- The seat on which a robot arm's foot is bolted, and on which a replacement arm must land in the same place.
- Below it: a welded square tube, 300 outside with an 8 wall. Its inside can't be reached afterwards.
- Datum: arm axis. The foot is 270 across.
- Eight M12 screws come from above on a 248 circle, at 35° and 55° from x in every quarter. They reach 18 below the seat.
- Two 10 mm dowels stand at (0, ±118), 13 deep. The foot has a hole for one and a slot for the other.
- An O-ring of 200 bore and 3 cord seals under the foot. The arm's cables leave at its side.
- Hard stop: 2,390 Nm of tilt.
- Yearly need: 12.

Nobody can hold a nut inside the tube, so the plate itself takes the threads. It is 20 mm thick, and the M12 screws use 18 mm of that. With the tilt in line with one screw, that screw pulls 2 x 2,390 / (8 x 0.124) = 4.8 kN.

The outline is 300 square to match the tube, with 16 mm corners. No cable comes through here, so the plate stays closed in the middle and gives the O-ring an unbroken face.

The dowel holes are reamed 0.02 under size, so the dowels stay in the plate when an arm is lifted off. They are blind, 14 deep.

S235 welds well to the tube. The blank is laser cut with 2 mm to spare, then faced, tapped and reamed after welding, so heat can't move the pattern.

The part in CadQuery (millimetres):

```python
"""Riser top."""

import math
import cadquery as cq


def sin(angle):
    return math.sin(math.radians(angle))


def cos(angle):
    return math.cos(math.radians(angle))


def tan(angle):
    return math.tan(math.radians(angle))


def around(diameter, count, start=0.0):
    """Spots evenly spaced on a bolt circle."""
    return [(diameter / 2 * cos(start + 360 * k / count), diameter / 2 * sin(start + 360 * k / count)) for k in range(count)]


DRILL_POINT = 140
PRESS = 0.02
FOOT_CIRCLE = 248
FOOT_SPOTS = around(FOOT_CIRCLE, 4, 35) + around(FOOT_CIRCLE, 4, 55)  # eight M12 from above; their key passes the arm's first link, which stands over the foot
FOOT_DOWEL = 10
DOWEL_DEPTH = 14
FOOT_DOWELS = around(236, 2, 90)
RISER_SIZE = 300
RISER_CORNER = 16
RISER_TOP = 20


def reamed_hole(d, depth):
    """The cutter of a blind reamed hole, down from the origin, with its drilled end."""
    drill = round(d - 0.2, 1)
    drill_depth = depth + 1
    return (
        cq.Workplane("XZ")
        .polyline([
            (0, 0),
            (d / 2, 0),
            (d / 2, -depth),
            (drill / 2, -depth),
            (drill / 2, -drill_depth),
            (0, -drill_depth - drill / 2 / tan(DRILL_POINT / 2)),
        ])
        .close()
        .revolve(360, (0, 0), (0, 1))
    )


plate = (
    cq.Workplane("XY")
    .box(RISER_SIZE, RISER_SIZE, RISER_TOP, centered=(True, True, False))
    .edges("|Z")
    .fillet(RISER_CORNER)
    .faces(">Z")
    .workplane(origin=(0, 0, RISER_TOP))
    .pushPoints(FOOT_SPOTS)
    .hole(12)
)

dowel_hole = reamed_hole(FOOT_DOWEL - PRESS, DOWEL_DEPTH)
for x, y in FOOT_DOWELS:
    plate = plate.cut(dowel_hole.translate((x, y, RISER_TOP)))

result = plate
```
